Cooling air leaves the drone's engine-electronics bay through the belly. Please design the outlet.

It sits in a 42 mm hole, cut vertically through the 0.8 mm formed skin. Take the hole's axis as datum, at the skin's inner face. There the skin rises outboard at about 35°. A plywood tray lies above: its underside is 39 mm over the datum and its edge 22 mm inboard of the axis. A fan elsewhere pushes 15 m³/h through the bay. The outlet must hold a gauze disc, 38 mm across and 0.5 mm thick, which can be laid in from above. Outside it should be flush with the skin, keep out fingers and stones, and let water run out. It is bonded in, and sees rain, dust and 50 °C. 60 a year.

A round tube that ends in a sloping, curved grille suits printing in nylon powder: the outer face simply follows the skin, and at 60 a year no mould is worth making. It is painted with the belly.

The tube is 41.7 mm outside, which leaves 0.15 mm of glue all round in the hole, and 38 mm inside. A flange of 52 mm diameter and 1.6 mm thickness bears on the inside of the skin and carries the bond. The rim stands about 36 mm above the datum, below the tray's level and about 1 mm clear of its edge.

Five slots, each 4.4 mm wide with 1.6 mm bars between, give about 670 mm² of opening. At 15 m³/h the air leaves at roughly 6 m/s. They run straight down, so water drains.

The gauze lies on a ledge 2 mm below the rim. The ledge narrows the bore to 34 mm, which supports the disc's edge. Nothing in the print holds the disc down, so it is glued to the ledge all round with thickened epoxy, which grips through the mesh; loose, it would shake out among the electronics. Above the ledge the bore is 38.6 mm: a print can come out 0.3 mm tight, and a bore of 38 mm like the disc would then not let it in.

CAD program (build123d, mm):

```python
"""Air outlet.

x runs outboard from the drone's middle, y forward, and z up from the seam round its body.
The brief's datum lies at about (94, -196, -120).
"""

import functools
import math
from build123d import *

POD_SKIN = 0.8
GLUE = 0.15
SKIRT, DRAFT = 8, 0.025  # a forming tool's wall below the parting, and its slope
TRIM_R = 3  # inside corners that the router leaves
FIREWALL = 6
COVER_T = 2.4
POD_Z, FIREWALL_Y = 400, -326
POD_END_Y = FIREWALL_Y + FIREWALL + GLUE
POD_ROWS = [(POD_END_Y - 14, 111, 108, 84, 0.55), (-254, 133, 134, 101, 0.65), (-162, 144, 151, 107, 0.7), (-60, 149, 157, 103, 0.7), (40, 152, 157, 102, 0.7), (140, 154, 155, 105, 0.7), (300, 160, 150, 111, 0.65),
            (480, 165, 146, 114, 0.6), (590, 162, 134, 112, 0.6), (680, 147, 111, 100, 0.6), (740, 118, 80, 76, 0.55), (773, 72, 44, 43, 0.4), (785, 18, 9, 9, 0.1)]
DUCT_AT = (94, -196)
DUCT_D = 42
DUCT_BORE = 38
DUCT_TOP = 316
FAN = (40, 40, 20)
FAN_SCREWS = 32
GAUZE_SEAT = 2
GAUZE_PLAY = 0.6  # over the disc's diameter, as a print can come out 0.3 tight; the disc is glued to its ledge


def bar(d, start, end):
    way = Vector(end) - Vector(start)
    return Solid.make_cylinder(d / 2, way.length, Plane(start, z_dir=way))


def lines(*points):
    return [Edge.make_line(a, b) for a, b in zip(points, points[1:])]


def even(rows, step):
    """Rows at even steps, on curves that pass through the given ones and never overshoot them."""
    steps = [math.hypot(b[0] - a[0], max(abs(v - u) for u, v in zip(a[1:4], b[1:4]))) for a, b in zip(rows, rows[1:])]
    rates = [[(v - u) / h for u, v in zip(a, b)] for a, b, h in zip(rows, rows[1:], steps)]
    slopes = [rates[0], *([2 * p * q / (p + q) if p * q > 0 else 0 for p, q in zip(a, b)] for a, b in zip(rates, rates[1:])), rates[-1]]
    out, count = [], round(sum(steps) / step)
    for i in range(count + 1):
        s, k = i * sum(steps) / count, 0
        while k < len(steps) - 1 and s > steps[k]:
            s, k = s - steps[k], k + 1
        t, h = s / steps[k], steps[k]
        out.append([(1 + 2 * t) * (1 - t) ** 2 * a + t * (1 - t) ** 2 * h * p + t * t * (3 - 2 * t) * b + t * t * (t - 1) * h * q for a, b, p, q in zip(rows[k], rows[k + 1], slopes[k], slopes[k + 1])])
    return out


def arch(half, high, full):
    """Control points (x, z) of half a section: fullness 0 is an ellipse, 1 nearly square."""
    side, shoulder = 0.63 + 0.27 * full, 0.66 + 0.29 * full
    right = [(half, 0), (half - DRAFT * side * abs(high), side * high), (shoulder * half, (3.2 - side) / 2 * high)]
    return right + [(-x, z) for x, z in right[::-1]]


def hull(rows, step, side=0, inset=0.0, skirt=SKIRT):
    """A smooth body along y, or its upper or lower half. With inset: the room inside, whose halves run on below the parting."""
    rows, wires = even(rows, step), []
    for k, (y, *sizes, full) in enumerate(rows):
        a, b = rows[max(k - 1, 0)], rows[min(k + 1, len(rows) - 1)]
        slopes = [(b[i] - a[i]) / (b[0] - a[0]) for i in (1, 2, 3)]
        shift = inset * math.sin(math.atan(sum(slopes) / 3))
        half, depth, height = (size + s * shift - inset * math.hypot(1, s) for size, s in zip(sizes, slopes))
        upper, lower = ([Vector(x, y + shift, z) for x, z in arch(half, high, full)] for high in (height, -depth))
        if side:
            top = upper if side > 0 else lower
            wires.append(Wire([Edge.make_bezier(*top), *lines(top[-1], *(p + Vector(math.copysign(DRAFT * skirt, p.X), 0, -side * skirt) for p in (top[-1], top[0])), top[0])]))
        else:
            wires.append(Wire([Edge.make_bezier(*upper), Edge.make_bezier(*lower[::-1])]))
    return Solid.make_loft(wires)


@functools.cache
def pod(side=0, inset=0.0):
    return hull(POD_ROWS, 36, side, inset, SKIRT if inset else SKIRT / 2)


def rounded(x0, x1, y0, y1, radius=TRIM_R):
    """A window with round corners."""
    face = Face(Wire.make_polygon([(x0, y0), (x1, y0), (x1, y1), (x0, y1)]))
    return face.fillet_2d(radius, face.vertices()) if radius else face


def centred(size, x=0, y=0, radius=TRIM_R, play=0):
    return rounded(x - size[0] / 2 - play, x + size[0] / 2 + play, y - size[1] / 2 - play, y + size[1] / 2 + play, radius + play)


def corners(size, at=(0, 0)):
    return [(at[0] + x * size[0] / 2, at[1] + y * size[1] / 2) for x in (1, -1) for y in (1, -1)]


side = 1

x, y, top = side * DUCT_AT[0], DUCT_AT[1], DUCT_TOP - POD_Z
post = lambda d: bar(d, (x, y, -200), (x, y, top))
with BuildPart() as duct:
    add(post(DUCT_D - 2 * GLUE) & pod(-1))
    add((post(DUCT_D + 10) & pod(-1, POD_SKIN + GLUE)) - pod(-1, COVER_T + GLUE))
    if side < 0:
        extrude(centred(FAN, x, y, 4).translate((0, 0, top)), amount=7, dir=(0, 0, -1))
        add([bar(4, (*hole, top), (*hole, top - 6)) for hole in corners((FAN_SCREWS, FAN_SCREWS), (x, y))], mode=Mode.SUBTRACT)
    ledge = bar(DUCT_D, (x, y, top - 2 * GAUZE_SEAT), (x, y, top - GAUZE_SEAT)) - post(DUCT_BORE - 2 * GAUZE_SEAT)
    add((post(DUCT_BORE) & pod(-1, COVER_T + GLUE)) - ledge, mode=Mode.SUBTRACT)
    add(bar(DUCT_BORE + GAUZE_PLAY, (x, y, top - GAUZE_SEAT), (x, y, top)), mode=Mode.SUBTRACT)
    for dx, length in ((0, 36), (6, 34), (-6, 34), (12, 26), (-12, 26)):
        extrude(centred((4.4, length), x + dx, y, 2).translate((0, 0, top - 3 * GAUZE_SEAT)), amount=100, dir=(0, 0, -1), mode=Mode.SUBTRACT)

result = duct.part
```
